Where the 5 mm sheathed lead of a motorcycle throttle passes through a 2.4 mm metal plate, by a 7.6 mm hole, this piece must close the hole to water, hold the sheath and keep the plate's edge off it. The lead may be tugged outward with 50 N, and a 2.5 mm wide cable tie can be drawn tight on the inner side. Room ends 6.5 mm from the hole's centre outside the plate, where the plate's own edge is, and 5.7 mm from it inside, at a housing's wall. It is pressed in from outside, lives in mud and hose spray from -20 to 70 °C, and is needed 40,000 times a year.

One round shape in EPDM does all three jobs, and it can be compression moulded on a pin. A groove as wide as the plate is thick snaps into the hole. Its neck is moulded at 7.9 mm for the 7.6 mm hole, and the bore at 4.6 mm for the 5 mm sheath. So the rubber between them is squeezed from 1.65 to 1.3 mm, about a fifth, and that makes the seal.

Outside, an 11.5 mm body covers the hole and guides the lead for 9 mm. Inside, a 10.4 mm lip, 1.8 mm thick, holds against a tug, yet is soft enough to be pressed through. Behind it a cone leads to a 7 mm tail, with room for the tie. Drawn tight there, the tie grips the sheath and backs up the lip. Whether this holds 50 N is to be tested.

The part in FreeCAD (millimetres):

```python
"""Boot."""

import math

import FreeCAD as App
import Part
from FreeCAD import Vector

PLATE_T = 2.4
BOOT_D = 11.5
BOOT_L = 9
BOOT_NECK = 7.9
BOOT_BORE = 4.6
LIP_D = 10.4
LIP_T = 1.8
TAIL_D = 7
TAIL_Z = 9
TIE_Z = 5.6

bore, neck, lip, tail = BOOT_BORE / 2, BOOT_NECK / 2, LIP_D / 2, TAIL_D / 2
barb = [(neck, 0), (neck, PLATE_T), (lip, PLATE_T), (lip, PLATE_T + LIP_T), (tail, TIE_Z), (tail, TAIL_Z), (bore, TAIL_Z)]

arc_start = Vector(BOOT_D / 2 - 2, 0, -BOOT_L)
arc_end = Vector(BOOT_D / 2, 0, -BOOT_L + 2)
arc_mid = Vector(BOOT_D / 2 - 2 + 2 * math.sqrt(0.5), 0, -BOOT_L + 2 - 2 * math.sqrt(0.5))
arc = Part.Arc(arc_start, arc_mid, arc_end).toShape()

outline = Part.makePolygon(
    [arc_end, Vector(BOOT_D / 2, 0, 0)]
    + [Vector(x, 0, z) for x, z in barb]
    + [Vector(bore, 0, -BOOT_L), arc_start]
)
profile = Part.Face(Part.Wire([arc] + outline.Edges))

result = profile.revolve(Vector(0, 0, 0), Vector(0, 0, 1), 360)
Part.show(result)
```
